Design the shaft that carries a handle's turn through an oven door to the catch inside.

- Datum: the shaft's axis and the door's outer face.
- Handle: plastic. It can surround the shaft from the door's face to 30 mm in front, and must neither slip round nor pull off. It runs in the door skin and so steadies the shaft there.
- Catch: 3 mm plate, rear face 42.8 mm behind the door's face. Its square hole is 9.2 mm across, with corners rounded to a 12.2 mm circle.
- Rear bearing: an 8.1 mm hole in a 2 mm web, whose faces lie 43 and 45 mm behind. The shaft must not slide out of it.
- Nothing may reach 49 mm behind, where the door's back sheet lies.
- Motion: 30° and back, at every opening.
- Loads: 150 N pulled outward on the grip, 80 mm below the axis; up to 4,000 N·mm of torque.
- 1,500 a year, in humid labs.

The catch's hole sets the bar: a 9 mm square milled on 12 mm round stock fits it, with 0.2 mm of play across the flats. I turn the shaft from 303, which cuts freely and needs no plating that would wear off in the bearing.

It is 78 mm long. A second 9 mm square, from 6 to 18 mm in front of the door, lies inside the handle. Because full round stock remains at both its ends, it holds against pull as well as torque. The grip's pull bends it with 150 × 80 = 12,000 N·mm. Over a section modulus of 120 mm³ that is 100 MPa, about half of 303's yield.

At the rear the shaft steps down to a 7.9 mm journal. The step stops it from going inward, and a clip in a 6 mm groove behind the web stops it from coming out. The rear square ends 0.2 mm in front of the catch, so the catch is kept between that shoulder and the web. The journal ends 48 mm behind the door's face, 1 mm short of the back sheet.

The model, in CadQuery:

```python
"""Spindle."""

import cadquery as cq

T = 1
HANDLE_H = 33
CASE_H = 44
CATCH_T = 3
CATCH_Z = -42.8
CASE_BACK, SPINDLE_D, SPINDLE_TIP = -T - CASE_H, 12, HANDLE_H - 3
SPINDLE_END = CASE_BACK - 3
SPINDLE_JOURNAL, SPINDLE_HEAD = [(3.45, SPINDLE_END), (3.95, SPINDLE_END + 0.5), (3.95, CATCH_Z), (SPINDLE_D / 2, CATCH_Z)], [(5.5, SPINDLE_TIP), (SPINDLE_D / 2, SPINDLE_TIP - 0.5)]
SPINDLE_GROOVE, SPINDLE_FLATS = (6, CASE_BACK - 0.85, CASE_BACK - 0.05), [(CATCH_Z - 2, CATCH_Z + CATCH_T + 0.2, 4.5), (6, 18, 4.5)]


def groove(d, low, high):
    return cq.Workplane("XY", origin=(0, 0, low)).circle(20).circle(d / 2).extrude(high - low)


def flats(low, high, height):
    return (
        cq.Workplane("XY", origin=(0, 0, low))
        .rect(40, 40)
        .rect(2 * height, 2 * height)
        .extrude(high - low)
    )


spindle = (
    cq.Workplane("XZ")
    .polyline([(0, SPINDLE_END), *SPINDLE_JOURNAL, *SPINDLE_HEAD[::-1], (0, SPINDLE_TIP)])
    .close()
    .revolve(360, (0, 0, 0), (0, 1, 0))
    .cut(groove(*SPINDLE_GROOVE))
)
for span in SPINDLE_FLATS:
    spindle = spindle.cut(flats(*span))

result = spindle
```
